- Job: keep a ball bearing's outer ring in its seat at the rear of a servo motor, so that the encoder disc keeps its gap.
- The ring is 35 mm outside. Its flat face starts at 28.6 mm diameter and stands 0.15 mm above the bracket floor (the datum).
- Inside that, seal, shim and circlip turn with the shaft or must stay untouched; the circlip reaches 10.8 mm from the axis.
- Threads: three M2.5 in the floor, on a 42 mm circle at 90, 210 and 330°.
- Room: 5 mm above the floor, screw heads included, but only 2.6 mm under two 5 mm bosses at (±10.5, 16). Keep off an earth screw with a 6 mm washer at (9, 22.3), and off 6.8 mm posts on a 54 mm circle at 30, 150 and 270°.
- Thrust on the ring: up to 467 N away from the floor.
- 60,000 a year, in a dry space near 90 °C.

A flat plate does this job, so it is stamped from 1.5 mm S355, tumbled and zinc plated. The 30 mm hole lets it bear on the outer ring alone and keeps its edge 0.7 mm outside the start of the ring's face, clear of the seal.

The screws lie outside the bearing. Instead of a full 50 mm disc, which would hit the earth screw and the posts, a 40 mm ring carries three ears of 3.8 mm radius. The ring passes the earth screw's washer by 1 mm. Fillets of 2 mm blend the ears into the ring.

Each screw takes 467 / 3 = 156 N of the thrust, 3.9 mm outside the edge of the bearing's face. Over a section 20 mm wide that bends the plate to 156 × 3.9 / (20 × 1.5² / 6) = 81 MPa at each ear. Midway between the ears the ring is only 5 mm wide and carries 156 × 3.9 / (2 × cos 30°) = 351 N mm. That makes 351 / (5 × 1.5² / 6) = 187 MPa, a little over half the yield of S355, on top of what tightening puts in. Plate and heads end 3.75 mm above the floor. The plate alone ends at 1.65 mm, and passes 0.95 mm under the two bosses. The 2.9 mm holes let the plate find its place.

CAD program (FreeCAD, mm):

```python
"""Bearing retainer. z = 0 is its underside, which lies on the bearing's outer ring, 0.15 mm above the bracket floor."""

import math
import FreeCAD as App
import Part
from FreeCAD import Vector

CLEARANCE_HOLE = {2.5: 2.9, 3: 3.4, 4: 4.5}
RETAINER_OD, RETAINER_ID, RETAINER_T, RETAINER_CIRCLE, RETAINER_EAR_R = 40, 30, 1.5, 42, 3.8
RETAINER_FILLET_R = 2
ENCODER_ANGLE = 30
ENCODER_SCREW_D = 2.5


def polar(radius, angle):
    return Vector(radius * math.cos(math.radians(angle)), radius * math.sin(math.radians(angle)), 0)


def fillet_arc(start, end, centre):
    middle = (start - centre) + (end - centre)
    middle.normalize()
    return Part.Arc(start, centre + middle * RETAINER_FILLET_R, end).toShape()


POST_ANGLES = [ENCODER_ANGLE + 120 * k for k in range(3)]
RETAINER_SCREWS = [polar(RETAINER_CIRCLE / 2, a + 60) for a in POST_ANGLES]

# The fillets' centres, seen from the axis, lie this angle to each side of an ear
disc_r, ear_r = RETAINER_OD / 2, RETAINER_EAR_R
to_fillet, to_ear = disc_r + RETAINER_FILLET_R, RETAINER_CIRCLE / 2
fillet_angle = math.degrees(math.acos(
    (to_fillet**2 + to_ear**2 - (ear_r + RETAINER_FILLET_R)**2) / (2 * to_fillet * to_ear)))

# Outline, counterclockwise: fillet, ear, fillet, rim
edges = []
for post_angle, screw in zip(POST_ANGLES, RETAINER_SCREWS):
    a = post_angle + 60
    c1 = polar(to_fillet, a - fillet_angle)
    c2 = polar(to_fillet, a + fillet_angle)
    p1 = polar(disc_r, a - fillet_angle)
    p2 = screw + (c1 - screw) * (ear_r / (ear_r + RETAINER_FILLET_R))
    p3 = screw + (c2 - screw) * (ear_r / (ear_r + RETAINER_FILLET_R))
    p4 = polar(disc_r, a + fillet_angle)
    edges += [
        fillet_arc(p1, p2, c1),
        Part.Arc(p2, polar(to_ear + ear_r, a), p3).toShape(),
        fillet_arc(p3, p4, c2),
        Part.Arc(p4, polar(disc_r, a + 60), polar(disc_r, a + 120 - fillet_angle)).toShape(),
    ]

plate = Part.Face(Part.Wire(edges))
retainer = plate.extrude(Vector(0, 0, RETAINER_T))

retainer = retainer.cut(Part.makeCylinder(RETAINER_ID / 2, RETAINER_T + 2, Vector(0, 0, -1)))
for screw in RETAINER_SCREWS:
    retainer = retainer.cut(
        Part.makeCylinder(CLEARANCE_HOLE[ENCODER_SCREW_D] / 2, RETAINER_T + 2, screw + Vector(0, 0, -1)))

result = retainer
Part.show(result)
```
